This lid closes a vehicle's control box and carries its operating panel; 200 a year. The datum is the middle of the rear wall's outer face, at the lid's top.

The box is T-shaped outside: 690 mm wide for 148 mm forward, then 396 mm wide up to 400 mm. Its top edges lie 3.5 mm below the datum and carry 3 mm foam tape, which the closed lid squeezes to 2 mm. From 343 mm forward the nose's side walls fall at 30 degrees. M5 threads sit in the front wall at x ±177, 124 mm down. Behind, another lid begins 10 mm past the rear wall, and roof drips must not run in at the edges.

Panel devices, left to right: stop button and key switch (22 mm, keyed), 19 mm push button, 48 x 24 gauge, 20 mm charging socket with M3 screws 36 apart, 22 mm lamp. A 19 mm cam lock with 16 mm flats sits at x 0, 39 mm forward. Two stiffeners are welded underneath.

One blank of 1.5 mm DC01 gives the top, slope, apron and skirts, so drips meet few joints. It is laser-cut and folded, then the seams beside the slope are welded and dressed.

The lid stands 1 mm clear of the box's sides and step, where 18 mm lips turn down over the walls. In front the apron lies flat on the box. At the back it reaches 8 mm past the rear wall, which leaves a 2 mm seam to the next lid. In the T's two inner corners the blank has metal for only one of the two lips, so a small separate piece closes each. Wide reliefs at the folds' ends would leave holes right above the box's wall edges, where drips can run in: 4 x 7.5 mm at each end of the fold above the slope, 4 x 4 mm at the wide part's front corners, and 1.5 mm slits beside the corner pieces. So the folds end at slits of 0.3 mm, and at the front corners the step's lip runs on over the ends of the side lips. The punches end at the slits too, so that the metal beyond stays flat. All slits are welded shut and dressed with the seams beside the slope, before the lid is coated. The 4 x 4 mm notches at the back corners stay open, as they begin 4 mm behind the rear wall.

The slope is about 67 mm long, and all devices sit in one row 38 mm down it. The stop button and key switch have 22.5 mm holes with keyways, so they cannot turn. The lock's hole is a double D for the same reason.

The apron drops 108 mm and ends in two rounded tabs. Their 6.5 mm holes give the M5 screws room for the scatter of the folds.

The part in FreeCAD (millimetres):

```python
"""Panel lid. T-shaped lid with the sloped panel; its origin is on top, over the control box's rear wall."""

import math
import FreeCAD as App
import Part
from FreeCAD import Vector

SIDES = (-1, 1)
CLEAR = {3: 3.4, 4: 4.5, 5: 5.5, 6: 6.6, 8: 9, 10: 11}  # clearance holes
WIDE = {4: 5.2, 5: 6.5, 8: 10}  # clearance holes that take up the scatter of bends and welds
SHEET = 1.5
BEND = 2 * SHEET  # from a sheet's outer face to where its flat begins
BODY_W = 690
LID_PLAY = 1
LID_W = BODY_W + 2 * (LID_PLAY + SHEET)
CONTROL_L = 400
SHOULDER_L = 148
NOSE_W = 396
PANEL_BACK, PANEL_LIP, SLOPE_Y, SLOPE, APRON_DROP, SKIRT_Y = 8, 18, 343, 30, 108, 285
TAB_X, TAB_W, TAB_DROP = 177, 18, 124
SEAM = 0.3  # beside the slope and at the folds' ends; all are welded shut
LOCK_Y = 39
DEVICE_S = 38
STOP_X, KEY_X, START_X, GAUGE_X, SOCKET_X, LAMP_X = -160, -108, -62, 0, 70, 138
DEVICE_HOLE, KEYWAY = 22.5, (3.4, 13.1)  # IEC 60947-5-1 panel hole, with its keyway for the devices that are twisted
BARREL_HOLE, LOCK_FLATS = 19.5, 16  # the cam lock's hole is a double D
GAUGE_CUT, SOCKET_D, SOCKET_PITCH = (48, 24), 20, 36

XY = App.Placement()
XZ = App.Placement(Vector(), App.Rotation(Vector(1, 0, 0), 90))  # x and z; its normal is -y
YZ = App.Placement(Vector(), App.Rotation(Vector(1, 1, 1), 120))  # y and z; its normal is +x


def rounded(points, radii):
    """The edges of a line of points with its corners rounded."""
    edges, start = [], points[0]
    for before, p, after, r in zip(points, points[1:], points[2:], radii):
        a, b = (p - before).normalize(), (after - p).normalize()
        half = a.getAngle(b) / 2
        first, last = p - a * (r * math.tan(half)), p + b * (r * math.tan(half))
        middle = p + (b - a).normalize() * (r / math.cos(half) - r)
        edges += [Part.LineSegment(start, first).toShape(), Part.Arc(first, middle, last).toShape()]
        start = last
    return edges + [Part.LineSegment(start, points[-1]).toShape()]


def bent(t, *points, r=None):
    """The section of a sheet, t thick, that lies to the left of a line of points; r is the inside radius of its bends."""
    r, near = r or t, [Vector(x, y, 0) for x, y in points]
    ways = [(b - a).normalize() for a, b in zip(near, near[1:])]
    left = [Vector(-w.y, w.x, 0) for w in ways]
    far = [near[0] + left[0] * t, *(p + (a + b) * (t / (1 + a.dot(b))) for p, a, b in zip(near[1:], left, left[1:])), near[-1] + left[-1] * t]
    outside = [a.cross(b).z > 0 for a, b in zip(ways, ways[1:])]
    edges = rounded(near, [r + t * o for o in outside])
    edges += rounded(far, [r + t * (not o) for o in outside])
    edges += [Part.LineSegment(near[i], far[i]).toShape() for i in (0, -1)]
    return Part.Face(Part.Wire(Part.sortEdges(edges)[0]))


def outline(*points):
    return Part.Face(Part.makePolygon([Vector(x, y, 0) for x, y in (*points, points[0])]))


def symmetric(*half):
    """A whole outline from its right half."""
    return [*half, *((-x, y) for x, y in reversed(half))]


def extrude(plane, face, start, end):
    """A face drawn in a plane's coordinates, extruded from start to end along the plane's normal."""
    solid = face.extrude(Vector(0, 0, end - start))
    solid.translate(Vector(0, 0, start))
    return solid.transformed(plane.toMatrix())


def lid_lip(plane, flat, edge, depth, start, end):
    """A lip turned down from the top of a lid: flat and edge are measured in the plane, start and end along its normal."""
    points = [(edge, -depth), (edge, 0), (flat, 0)]
    return extrude(plane, bent(SHEET, *(points if edge > flat else points[::-1])), start, end)


PANEL = App.Placement(Vector(0, -SLOPE_Y, 0), App.Rotation(Vector(1, 0, 0), SLOPE))

grow, inset = LID_PLAY + SHEET, BEND + 1
w, nose, step, front = LID_W / 2, NOSE_W / 2 + grow, -SHOULDER_L - grow, -CONTROL_L - SHEET
knee, fall = inset - SLOPE_Y, (-front - SLOPE_Y) * math.tan(math.radians(SLOPE))
land = nose + PANEL_LIP - SEAM  # the lip's corner piece is welded along it
top = symmetric((nose - inset, knee), (nose - inset, step + SEAM), (nose - SHEET - SEAM, step + SEAM), (nose - SHEET - SEAM, step + SHEET), (land, step + SHEET), (land, step + inset), (w - inset, step + inset), (w - inset, PANEL_BACK - inset))
lid = extrude(XY, outline(*top), 0, -SHEET)
slope_w = nose - SHEET - SEAM
lid = lid.fuse(extrude(YZ, bent(SHEET, (knee, 0), (-SLOPE_Y, 0), (front, -fall), (front, -APRON_DROP)), -slope_w, slope_w))
for s in SIDES:  # slits at the knee
    lid = lid.cut(Part.makeBox(2 * inset, 2 * SEAM, 2 * inset, Vector(s * nose - inset, knee - SEAM, -inset)))

parts = [lid_lip(YZ, PANEL_BACK - inset, PANEL_BACK, PANEL_LIP, inset - w, w - inset)]
holes = []
for s in SIDES:
    parts.append(lid_lip(XZ, s * (w - inset), s * w, PANEL_LIP, inset - PANEL_BACK, -step - SHEET - SEAM))
    parts.append(lid_lip(YZ, step + inset, step, PANEL_LIP, *sorted((s * (nose + PANEL_LIP), s * (w - inset - SEAM)))))
    # The step's lip runs on over the end of the side lip
    run_on = [(w - inset - SEAM, -PANEL_LIP), (w - inset - SEAM, -inset), (w - inset, -inset), (w - inset, -SHEET), (w, -SHEET), (w, -PANEL_LIP)]
    parts.append(extrude(XZ, outline(*[(s * x, z) for x, z in run_on]), -step, -step - SHEET))
    parts.append(lid_lip(XZ, s * (nose - inset), s * nose, PANEL_LIP, -step, -knee))
    skirt = [(knee, -inset), (knee - SEAM, -inset), (knee - SEAM, -SHEET), (-SLOPE_Y, -SHEET), (front, -fall - SHEET), (front, -APRON_DROP), (-SKIRT_Y, -PANEL_LIP), (knee, -PANEL_LIP)]
    parts.append(extrude(YZ, outline(*skirt), s * nose, s * (nose - SHEET)))
    parts.append(Part.makeBox(TAB_W, SHEET, 2 * (TAB_DROP - APRON_DROP), Vector(s * TAB_X - TAB_W / 2, front, -TAB_DROP)))
    parts.append(Part.makeCylinder(TAB_W / 2, SHEET, Vector(s * TAB_X, front, -TAB_DROP), Vector(0, 1, 0)))
    holes.append(Part.makeCylinder(WIDE[5] / 2, 20, Vector(s * TAB_X, front - 10, -TAB_DROP), Vector(0, 1, 0)))
lid = lid.multiFuse(parts).removeSplitter()

rounds = [(x, DEVICE_HOLE / 2) for x in (STOP_X, KEY_X, LAMP_X)]
rounds += [(START_X, BARREL_HOLE / 2), (SOCKET_X, SOCKET_D / 2 + 0.2)]
rounds += [(SOCKET_X + s * SOCKET_PITCH / 2, CLEAR[3] / 2) for s in SIDES]
devices = [Part.makeCylinder(r, 2 * BEND, Vector(x, -DEVICE_S, -BEND)) for x, r in rounds]
devices += [Part.makeBox(*KEYWAY, 2 * BEND, Vector(x - KEYWAY[0] / 2, -DEVICE_S, -BEND)) for x in (STOP_X, KEY_X)]
devices.append(Part.makeBox(*GAUGE_CUT, 2 * BEND, Vector(GAUGE_X - GAUGE_CUT[0] / 2, -DEVICE_S - GAUGE_CUT[1] / 2, -BEND)))
holes += [d.transformed(PANEL.toMatrix()) for d in devices]

barrel = Part.makeCylinder(BARREL_HOLE / 2, 2 * BEND, Vector(0, -LOCK_Y, -BEND))
flats = Part.makeBox(LOCK_FLATS + 0.5, BARREL_HOLE + 1, 2 * BEND, Vector(-(LOCK_FLATS + 0.5) / 2, -LOCK_Y - (BARREL_HOLE + 1) / 2, -BEND))
holes.append(barrel.common(flats))

for hole in holes:
    lid = lid.cut(hole)

result = lid.removeSplitter()
Part.show(result)
```
